- Holds a robot's main rocker switch, facing up, on the front of an upright.
- The switch has a rim of 31 x 16 and a body of 26 x 13 that reaches 15 down. Its sprung wings catch under a panel 2 mm thick. Leads leave below.
- Datum: the centre line of the upright's 8 mm slot, which takes M5 nuts. The upright is 40 wide.
- The switch's long side lies across the upright, and its middle is 3.5 outboard of the datum.
- It should stay close to the upright, where it catches no sleeves.
- A finger presses it down with up to 60 N.
- Dry rooms, ten a year.

The wings fix the panel at 2 mm, with an opening of 26.2 x 13.2. So thin a panel needs support on three sides, so it stands on a 4 mm back and two 1.6 mm cheeks, as wide as the switch's rim.

To keep it close to the upright, the switch's body runs down just 0.1 mm in front of the back. No screw head fits between, so the one M5 screw is countersunk into the back and goes in before the switch.

One screw alone would let the mount turn. A rib 7.6 mm wide at the foot of the back lies in the slot and stops that.

The cheeks are 15 mm deep at the back. A finger presses the rocker at one end, so one cheek takes nearly all of the load: 60 x 6.6 / (1.6 x 15² / 6) = 6.6 MPa at most, which is little for PETG. Below the switch the front is open for the leads.

Walls this thin are printed solid, in PETG, with the panel on the bed.

The model, in CadQuery:

```python
"""Switch mount. A panel for the switch on two cheeks; z = 0 lies under the switch's rim, and y = MOUNT_Y on the upright. x = 0 is the switch's middle: the datum, the slot's centre line, is at x = 3.5, and outboard is -x."""

import cadquery as cq

PROFILE = 40
HALF = PROFILE / 2
FRAME_W = 285
X_OUT = FRAME_W / 2
X_SIDE = X_OUT - HALF
CLEAR = {2.5: 2.9, 3: 3.4, 4: 4.5, 5: 5.5, 6: 6.6, 8: 9}  # clearance holes, ISO 273 medium
SUNK_HEAD = 2.24  # ISO 10642, in diameters
RIB_L, RIB_W, RIB_H = 8, 7.6, 2  # a rib in the slot keeps a printed piece square
SWITCH_L = 31
SWITCH_W = 16
SWITCH_DEEP = 15
SWITCH_X = -126
SWITCH_BODY = (26, 13)
SWITCH_PANEL = 2
MOUNT_BACK, MOUNT_H, MOUNT_CHEEK, MOUNT_PLAY, MOUNT_SCREW = 4, 23, 1.6, 0.1, 11.5  # under and behind the switch's rim

MOUNT_Y = SWITCH_BODY[1] / 2 + MOUNT_PLAY + MOUNT_BACK

front, back, slot = -SWITCH_W / 2, MOUNT_Y - MOUNT_BACK, -X_SIDE - SWITCH_X
side = [(front, 0), (MOUNT_Y, 0), (MOUNT_Y, -MOUNT_H), (back, -MOUNT_H), (back, -SWITCH_DEEP), (front, -SWITCH_PANEL - 1)]
rib = (
    cq.Workplane("YZ", origin=(slot, 0, 0))
    .polyline([(MOUNT_Y, RIB_L - MOUNT_H), (MOUNT_Y + RIB_H, RIB_L - RIB_H - MOUNT_H), (MOUNT_Y + RIB_H, -MOUNT_H), (MOUNT_Y, -MOUNT_H)])
    .close()
    .extrude(RIB_W / 2, both=True)
)
inside = (
    cq.Workplane("XY", origin=(0, back - SWITCH_W / 2, -SWITCH_PANEL))
    .rect(SWITCH_L - 2 * MOUNT_CHEEK, SWITCH_W)
    .extrude(-MOUNT_H)
)
opening = (
    cq.Workplane("XY")
    .rect(*[size + 2 * MOUNT_PLAY for size in SWITCH_BODY])
    .extrude(-SWITCH_PANEL)
)
mount = (
    cq.Workplane("YZ")
    .polyline(side)
    .close()
    .extrude(SWITCH_L / 2, both=True)
    .faces("<Z")
    .edges("|Y")
    .chamfer(MOUNT_H - SWITCH_DEEP - 1)
    .union(rib)
    .cut(inside)
    .cut(opening)
    .copyWorkplane(cq.Workplane("XZ", origin=(slot, back, -MOUNT_SCREW)))
    .pushPoints([(0, 0)])
    .cskHole(CLEAR[5], SUNK_HEAD * 5, 90)
)

result = mount
```
